- Front frame of an underwater drone: it carries four thrusters and two lights, and joins the side bars to the hull's rails.
- Datum: hull axis and mid-plane; x across, y up, z forward, in mm.
- Side bars: 10 across at (±124.5, ±43), ending at z 137, each with a cross screw M3 at z 133.
- Rails: 6 across at (±25.7, ±59.7), ending at z 124.5, each with an M3 end thread.
- Thrusters: ducts up to 63 across, put in from behind; mouth centres (±77, ±54, 143), axes 42° up or down and 32° inward. Screw lugs at (±112, ±65.5, 116) and (±44.5, ±52, 113).
- Lights: 23 across at x ±70, cushioned shoulder at z 151, face at z 158; a strap behind the flange at z 143, its screws 34 apart.
- Camera bezel: 68 across, to z 167.
- Hull: 115 across up to z 100, then domed in to 71 across at z 157; the frame goes over it from the front.
- Loads: 12 N from each thruster; 68 N from bars to rails when lifted.
- Sun, salt, knocks. 3,000 a year.

One piece has to hold bars, rails, ducts and lights in line, and it takes the knocks. At 3,000 a year that is an injection moulding, in ASA because it stands in the sun.

- **Shell:** a 2.5 mm wall in an X-shaped outline, with its outer rim rounded to 3.5 mm.
- **Ribs:** 1.5 mm thick, standing about 4 mm out of the wall and fanning out round each duct. A lower curved rib ties five of the nine and fades into the wall just short of a sixth. All run along the mould's pull, and at 0.6 of the wall they limit sink marks.
- **Bars:** sockets of 10.2 mm. Each is slotted on the side where the duct passes close. The cross screws' holes lie across the pull and need slides.
- **Rails:** two hollow arches, above and below the hull, carry the sockets, with a 2.4 mm floor under each screw head.
- **Ducts and lights:** bosses of 6.4 mm with 2.4 mm pilot holes for tapping screws.
- **Camera:** a 69 mm opening clears the bezel by 0.5 mm all round.

The part in CadQuery (millimetres):

```python
"""Front fairing."""

import math
import cadquery as cq

CORNERS = [(1, 1), (-1, -1), (-1, 1), (1, -1)]
DRAFT, SLIGHT = 1, 0.7  # degrees on moulded walls, bosses and holes
SLOPE = math.tan(math.radians(DRAFT))
WALL, EDGE_R, OPENING_R = 2.5, 3.5, 1.5
FACE_PITCH = (16, 11)
FACE_ROWS = [  # height of the face: a row for each step across, from the middle outward, and a value for each step up
    (174, 173.5, 172.5, 168.5, 159, 137.5, 108, 78, 48),
    (173.5, 173, 171, 166.5, 155.5, 132, 104, 76, 48),
    (169, 168, 164.5, 157.5, 143.5, 124, 104, 84, 64),
    (165.5, 164, 159.5, 152, 142, 130, 116, 101, 86),
    (164.5, 163.5, 160, 154, 146, 136, 123.5, 109.5, 94.5),
    (162.5, 161.5, 158.5, 154, 147.5, 139, 128, 114.5, 99),
    (159, 158, 156, 152, 146.5, 139, 129, 116.5, 101.5),
    (154.5, 154, 152, 149, 144.5, 137.5, 128, 116, 102),
    (149.5, 149, 147.5, 145, 141, 134, 124.5, 113, 100),
    (144, 143.5, 142, 139.5, 135.5, 128.5, 119, 108, 95.5),
]
LIP_PITCH = (32, 22)
LIP_ROWS = [(155, 149, 130, 102, 66), (155, 149, 131, 104, 71), (155, 150, 135.5, 113.5, 85), (150, 147, 137.5, 119.5, 92), (141, 139, 132, 115.5, 91), (128, 126, 120, 104, 82)]  # the same for the lip's back edge
LOBE = [(111.8, 0), (114, 9), (123.3, 21), (130.3, 33), (132.2, 45), (128.3, 60), (117.5, 74), (97, 81.5), (74, 77.5), (56, 66.3), (44, 56), (34, 53), (18, 58.5), (0, 61)]
LOBE_LEVEL = 135  # the outline holds at this height
RIB_T, RIB_H = 1.5, 5.5  # the ribs run along the mould's pull
RIB_ANGLES, RIB_START = (-100, -75, -50, -27, 16, 54, 78, 104, 130), 22
RIB_CENTRE, HOOP_R, HOOP_H, HOOP_ANGLES = (86, 46), 36, 4, (RIB_ANGLES[0], RIB_ANGLES[5])  # a lower rib crosses them round each duct
ARCH_R, ARCH_Z, ARCH_W, NOTCH_W = 70, (121.5, 130), 90, 80.5
ARCH_ROOT, ARCH_ROOT_R = [(-45, 52), (-35, 50.2), (-25, 52.5), (25, 52.5), (35, 50.2), (45, 52)], 72  # where the arch ends inside the wall
CAMERA_HOLE_D = 69
VENT = [(95, 0), (102, 3.2), (107, 9), (105.8, 0)]  # tip, flank, corner and back of the three-pointed vent
ROD_D = 10
ROD_Y = 43
ROD_END_X = 124.5
ROD_END, ROD_SCREW_Z, ROD_SEAT_X, ROD_SOCKET_Z = 137, 133, 131.3, 127
ROD_SLOT_W, ROD_SLOT_END, ROD_SLOT_ANGLE = 6.6, 135.5, 194  # each socket is open toward the duct, which passes close, and for its screw's tip
RAIL_D, RAIL_X, RAIL_Y = 6, 25.7, 59.7
RAIL_FRONT_END = 124.5
RAIL_FLOOR = 2.4
RAIL_BOSS_D = 10.6
MOUTH = (77, 54, 143)
THRUST_RISE, THRUST_TOE = 42, 32
DUCT_L = 47
DUCT_OUT = (30.4, 31.2, 28.9)  # radius at the mouth, the widest place and the tail
DUCT_HOLE_R, MOUTH_HOLE = 31.6, (31.9, 19.4)
LUGS = [(112, 65.5, 116), (44.5, 52, 113)]  # where the duct's lugs meet the frame's bosses
BOSS_D = 6.4
PILOT_D = 2.4
PILOT_DEPTH = 9
LIGHT_X, LIGHT_D, LIGHT_FACE, LIGHT_SEAT, LIGHT_BACK = 70, 23, 158, 151, 143
STRAP_PITCH = 34


def thrust_plane(sx=1, sy=1):
    """The thruster in one corner of the frame. Its Y points as nearly forward as it can."""
    rise, toe = math.radians(THRUST_RISE), math.radians(THRUST_TOE)
    shaft = cq.Vector(-sx * math.cos(rise) * math.sin(toe), sy * math.sin(rise), math.cos(rise) * math.cos(toe))
    return cq.Plane((sx * MOUTH[0], sy * MOUTH[1], MOUTH[2]), cq.Vector(0, 0, 1).cross(shaft), shaft)


def corners(x, y, z=0):
    return [(sx * x, sy * y, z) for sx, sy in CORNERS]


def both_sides(half):
    return [*half, *[(-x, *rest) for x, *rest in reversed(half) if x]]


def group(solids):
    return cq.Workplane().newObject(solids)


def peg(d, z0, z1, x=0, y=0, draft=0):
    """A round pin, d across at z0, that narrows by the draft toward z1."""
    length, start, way = abs(z1 - z0), cq.Vector(x, y, z0), cq.Vector(0, 0, math.copysign(1, z1 - z0))
    if draft:
        return cq.Solid.makeCone(d / 2, d / 2 - length * math.tan(math.radians(draft)), length, start, way)
    return cq.Solid.makeCylinder(d / 2, length, start, way)


def pin(d, start, way, length):
    return cq.Solid.makeCylinder(d / 2, length, cq.Vector(start), cq.Vector(way))


def turned(points):
    """The solid that a profile of (radius, z) sweeps about Z."""
    return cq.Workplane("XZ").polyline(points).close().revolve(360, (0, 0), (0, 1))


def surface(rows, pitch):
    """A face lofted through rows of heights, mirrored both ways."""
    wide, high = len(rows), len(rows[0])
    grid = [[cq.Vector(i * pitch[0], j * pitch[1], rows[abs(i)][abs(j)]) for j in range(1 - high, high)] for i in range(1 - wide, wide)]
    sections = [cq.Wire.assembleEdges([cq.Edge.makeSpline(row, parameters=list(range(len(row))))]) for row in grid]
    return cq.Workplane(obj=cq.Solid.makeLoft(sections)).faces("%BSPLINE").val()


def under(face):
    return cq.Solid.extrudeLinear(face, cq.Vector(0, 0, -160))


def crossings(shape, start, way):
    """The points where a ray meets a shape, nearest first."""
    ray = cq.Edge.makeLine(start, start + way * 400)
    points = [v.Center() for v in ray.split(shape).Vertices()]
    return sorted(points, key=lambda p: (p - start).Length)[1:-1]


def face_point(x, y, face):
    """The point of a face over (x, y), and its normal."""
    at = crossings(face, cq.Vector(x, y, 0), cq.Vector(0, 0, 1))[0]
    normal = face.normalAt(at)
    return at, normal * math.copysign(1, normal.z)


OUTER = surface(FACE_ROWS, FACE_PITCH)  # the frame's outer face
LEAN = [[face_point(i * FACE_PITCH[0] * 0.999, j * FACE_PITCH[1] * 0.999, OUTER)[1].z for j in range(len(row))] for i, row in enumerate(FACE_ROWS)]


def face_surface(inset):
    """The surface that lies so far under the frame's outer face."""
    return surface([[z - inset / lean for z, lean in zip(row, leans)] for row, leans in zip(FACE_ROWS, LEAN)], FACE_PITCH)


MIDDLE = face_surface(WALL / 2)  # halfway through the wall


def lobes(inset=0):
    """The X-shaped outline as a drafted column."""
    upper = both_sides(LOBE)
    points = [cq.Vector(*p) for p in upper + [(x, -y) for x, y in upper[-2:0:-1]]]
    steps = [0]
    for a, b in zip(points, points[1:] + points[:1]):
        steps.append(steps[-1] + (b - a).Length)
    line = cq.Edge.makeSpline(points, periodic=True, parameters=steps)
    inward = [line.tangentAt(step, mode="parameter").cross(cq.Vector(0, 0, -1)) for step in steps[:-1]]
    rings = [[p + n * (inset + (z - LOBE_LEVEL) * SLOPE) + cq.Vector(0, 0, z) for p, n in zip(points, inward)] for z in (85, 185)]
    return cq.Solid.makeLoft([cq.Wire.assembleEdges([cq.Edge.makeSpline(ring, periodic=True, parameters=steps)]) for ring in rings], True)


RIB_LIMIT = lobes(WALL - 0.6)


def frame_body(face, inset=0):
    """The frame as a solid, or what lies so far inside it."""
    return lobes(inset).intersect(under(face)).Solids()[0]


def behind_lip():
    """All that lies behind the frame's lip, which dips to a lug at each rod."""
    dip = [(-14, 145), (-4, ROD_SOCKET_Z + 0.5), (4, ROD_SOCKET_Z - 0.5), (16, 135), (16, 145)]
    behind = cq.Workplane(obj=under(surface(LIP_ROWS, LIP_PITCH)))
    for sx, sy in CORNERS:
        behind = behind.cut(
            cq.Workplane("YZ", origin=(sx * 120, 0, 0))
            .polyline([(sy * (ROD_Y + y), z) for y, z in dip])
            .close()
            .extrude(sx * 30)
        )
    return behind


def duct_hole(sx, sy):
    return peg(2 * DUCT_HOLE_R, -DUCT_L, -1).moved(thrust_plane(sx, sy).location)


def mouth_hole(sx, sy):
    """The way for the duct's mouth, which comes through the frame straight from behind."""
    place = thrust_plane(sx, sy)
    radii = lambda z: [r + (MOUTH[2] - z) * SLOPE * SLIGHT for r in MOUTH_HOLE]
    return (
        cq.Workplane(cq.Plane((place.origin.x, place.origin.y, 100), place.xDir, (0, 0, 1)))
        .ellipse(*radii(100))
        .workplane(offset=70)
        .ellipse(*radii(170))
        .loft(ruled=True)
        .val()
    )


def flank_hole(sx, sy):
    """The same for the duct's widest place."""
    place, r = thrust_plane(sx, sy), DUCT_OUT[1] + 0.35
    return (
        cq.Workplane(cq.Plane((place.origin.x, place.origin.y, 120), place.xDir, (0, 0, 1)))
        .center(0, 8)
        .rect(2 * r, 16)
        .extrude(13, taper=SLIGHT)
        .val()
    )


def rib(angle):
    """A drafted rib under the face, from the duct's hole to the lip or the waist."""
    turn = math.radians(angle)
    centre, way = cq.Vector(*RIB_CENTRE), cq.Vector(math.cos(turn), math.sin(turn))
    start = centre + cq.Vector(0, 0, LOBE_LEVEL)
    end = (crossings(RIB_LIMIT, start, way)[0] - start).Length
    if way.y < 0:
        end = min(end, (centre.y - 3) / -way.y)
    tops = []
    for k in range(5):
        r = RIB_START + (end - RIB_START) * k / 4
        at = centre + way * r
        tops.append((r, face_point(at.x, at.y, MIDDLE)[0].z))
    side = (
        cq.Workplane("XZ", origin=(0, RIB_T, 0))
        .polyline([*tops, *[(r, z - RIB_H) for r, z in tops[::-2]]])
        .close()
        .extrude(2 * RIB_T)
    )
    level = tops[-2][1]
    wedge = (
        cq.Workplane("YZ")
        .polyline([(sy * (RIB_T / 2 + dz * SLOPE * SLIGHT), level + dz) for sy, dz in ((-1, -30), (1, -30), (1, 30), (-1, 30))])
        .close()
        .extrude(60)
    )
    return side.intersect(wedge).rotate((0, 0, 0), (0, 0, 1), angle).translate(centre).val()


def hoop_rib():
    """The curved rib that ties the straight ones together. It stays clear of the duct's lug."""
    half, low = lambda z: RIB_T / 2 + (z - LOBE_LEVEL - 10) * SLOPE * SLIGHT, LUGS[0][2] + 0.4
    ring = (
        cq.Workplane("XZ")
        .polyline([(HOOP_R + s * half(z), z) for s, z in ((-1, low), (1, low), (1, 170), (-1, 170))])
        .close()
        .revolve(HOOP_ANGLES[1] - HOOP_ANGLES[0], (0, 0), (0, 1))
        .rotate((0, 0, 0), (0, 0, 1), HOOP_ANGLES[0])
        .translate((*RIB_CENTRE, 0))
    )
    wall = under(MIDDLE)
    return ring.intersect(wall).cut(wall.translate(cq.Vector(0, 0, -HOOP_H))).val()


def standing(d, z, x, y=0, draft=SLIGHT, face=MIDDLE):
    """A boss that widens from z up into the wall, where it ends along the face."""
    top, normal = face_point(x, y, face)
    return peg(d, z, 175, x, y, -draft).cut(pin(200, top, normal, 100)).Solids()[0]


def four_ways(solids):
    other = [s.mirror("YZ") for s in solids]
    return [s.moved(cq.Location((0, 0, 0), (0, 0, 1), turn)) for s in (*solids, *other) for turn in (0, 180)]


def frame_ribs():
    """Ribs, rod sockets and the ducts' bosses."""
    slot = (
        cq.Workplane("XY", origin=(0, 0, ROD_SOCKET_Z - 1))
        .center(ROD_D / 2, 0)
        .rect(ROD_D, ROD_SLOT_W)
        .extrude(ROD_SLOT_END - ROD_SOCKET_Z + 1, taper=DRAFT)
        .rotate((0, 0, 0), (0, 0, 1), ROD_SLOT_ANGLE)
        .translate((ROD_END_X, ROD_Y, 0))
    )
    socket = cq.Workplane(obj=standing(ROD_D + 3.6, ROD_SOCKET_Z, ROD_END_X, ROD_Y, face=face_surface(WALL * 0.8))).cut(slot).val()
    return four_ways([*map(rib, RIB_ANGLES), hoop_rib(), socket, *[standing(BOSS_D, z, x, y) for x, y, z in LUGS]])


def outer_face(frame):
    """The face that lies foremost between the camera and a light."""
    return frame.val().facesIntersectedByLine((LIGHT_X - LIGHT_D, 0, 200), (0, 0, -1))[0]


def face_rim(frame):
    return outer_face(frame).outerWire().Edges()


def opening_rims(fairing):
    """The edges round the camera and the lights."""
    return [edge for wire in outer_face(fairing).innerWires() if abs(wire.Center().y) < 1 and abs(wire.Center().x) < VENT[0][0] for edge in wire.Edges()]


def frame_shell():
    """The ribbed shell with its lip, rod sockets and duct bosses."""
    shell = (
        cq.Workplane(obj=frame_body(OUTER))
        .cut(behind_lip())
        .cut(frame_body(face_surface(WALL), WALL))
        .union(group(frame_ribs()))
        .cut(group(frame_holes()))
        .cut(group([hole(*c) for hole in (mouth_hole, rod_screw_hole) for c in CORNERS]))
    )
    return shell.newObject(face_rim(shell)).fillet(EDGE_R)


def rod_screw_hole(sx, sy, length=10):
    """Clearance hole and spot face for the cross screw in a rod's socket."""
    at = lambda x: (sx * x, sy * ROD_Y, ROD_SCREW_Z)
    return pin(3.4, at(ROD_END_X), (sx, 0, 0), ROD_D).fuse(pin(6.2, at(ROD_SEAT_X), (sx, 0, 0), length))


def frame_holes():
    holes = [peg(ROD_D + 0.2, ROD_END, ROD_END - 20, x, y, -SLIGHT) for x, y, _ in corners(ROD_END_X, ROD_Y)]
    holes += [peg(PILOT_D, z - 1, z + PILOT_DEPTH, sx * x, sy * y, SLIGHT) for x, y, z in LUGS for sx, sy in CORNERS]
    return holes + [duct_hole(*c) for c in CORNERS]


def rail_sockets(end):
    return [peg(RAIL_D + 0.1, end, end - 12, x, y, -SLIGHT) for x, y, _ in corners(RAIL_X, RAIL_Y)]


def rail_counterbores(end):
    profile = [(0, end), (1.7, end), (1.7, end + RAIL_FLOOR), (3, end + RAIL_FLOOR), (3.4, end + 32), (0, end + 32)]
    return [turned(profile).translate(at).val() for at in corners(RAIL_X, RAIL_Y)]


def notch(top):
    """The lip stops short of the rails, so that the hull passes."""
    half = NOTCH_W / 2
    foot = half + (top - 90) * SLOPE
    return (
        cq.Workplane("XZ", origin=(0, 110, 0))
        .polyline([(-foot, 90), (foot, 90), (half, top), (-half, top)])
        .close()
        .extrude(220)
    )


def arches():
    rise = ARCH_ROOT_R - math.sqrt(ARCH_ROOT_R**2 - ARCH_ROOT[3][0] ** 2)
    root = (
        cq.Workplane("XY", origin=(0, 0, 100))
        .moveTo(ARCH_W / 2, 80)
        .lineTo(-ARCH_W / 2, 80)
        .lineTo(*ARCH_ROOT[0])
        .lineTo(*ARCH_ROOT[1])
        .lineTo(*ARCH_ROOT[2])
        .threePointArc((0, ARCH_ROOT[3][1] + rise), ARCH_ROOT[3])
        .lineTo(*ARCH_ROOT[4])
        .lineTo(*ARCH_ROOT[5])
        .close()
        .extrude(40)
    )
    upper = cq.Workplane(obj=peg(2 * ARCH_R, *ARCH_Z, draft=DRAFT)).intersect(root)
    return [upper.rotate((0, 0, 0), (0, 0, 1), turn).val() for turn in (0, 180)]


def arch_hollow():
    hollow = cq.Workplane(obj=peg(2 * (ARCH_R - WALL), ARCH_Z[1] - WALL, 90, draft=-DRAFT))
    return hollow.faces(">Z").edges().fillet(WALL / 2).intersect(notch(ARCH_Z[1]))


def arch_bosses():
    return [peg(RAIL_BOSS_D - 1.4, ARCH_Z[0], ARCH_Z[1] - 2.2, x, y, -DRAFT) for x, y, _ in corners(RAIL_X, RAIL_Y)]


def camera_hole():
    return peg(CAMERA_HOLE_D, 163, 190, draft=-DRAFT)


STRAP_SCREWS = [sx * LIGHT_X + side * STRAP_PITCH / 2 for sx in (1, -1) for side in (1, -1)]


def light_mounts():
    wells = [peg(LIGHT_D + 3.6, LIGHT_SEAT, 175, sx * LIGHT_X, 0, -15).intersect(under(MIDDLE)).Solids()[0] for sx in (1, -1)]
    return wells, [standing(BOSS_D, LIGHT_BACK, x) for x in STRAP_SCREWS]


def strap_holes():
    return [peg(PILOT_D, LIGHT_BACK - 1, LIGHT_BACK + 11, x, 0, SLIGHT) for x in STRAP_SCREWS]


def light_recess(sx):
    r = LIGHT_D / 2 + 0.2
    profile = [(0, LIGHT_SEAT - 1), (r - 0.1, LIGHT_SEAT - 1), (r, LIGHT_FACE - 1), (r + 6, LIGHT_FACE + 12), (0, LIGHT_FACE + 12)]
    return turned(profile).translate((sx * LIGHT_X, 0, 0)).val()


def vent(sx):
    tip, flank, corner, back = VENT
    ring = [tip, (tip[0] + 1.5, tip[1] + 1.2), flank, (corner[0] - 1.6, corner[1] - 0.6), corner, (corner[0], corner[1] - 2), back]
    ring += [(x, -y) for x, y in ring[-2:0:-1]]
    return (
        cq.Workplane("XY", origin=(0, 0, 140))
        .spline([(sx * x, y) for x, y in ring], periodic=True, makeWire=True)
        .extrude(30)
        .val()
    )


fairing = frame_shell()
for solids in (*light_mounts(), arches()):
    fairing = fairing.union(group(solids))
fairing = (
    fairing.cut(arch_hollow())
    .union(group(arch_bosses()))
    .cut(group([camera_hole(), *[hole(sx) for hole in (light_recess, vent) for sx in (1, -1)], *strap_holes(), *rail_sockets(RAIL_FRONT_END), *rail_counterbores(RAIL_FRONT_END), *[flank_hole(*c) for c in CORNERS]]))
)

result = fairing.newObject(opening_rims(fairing)).fillet(OPENING_R)
```
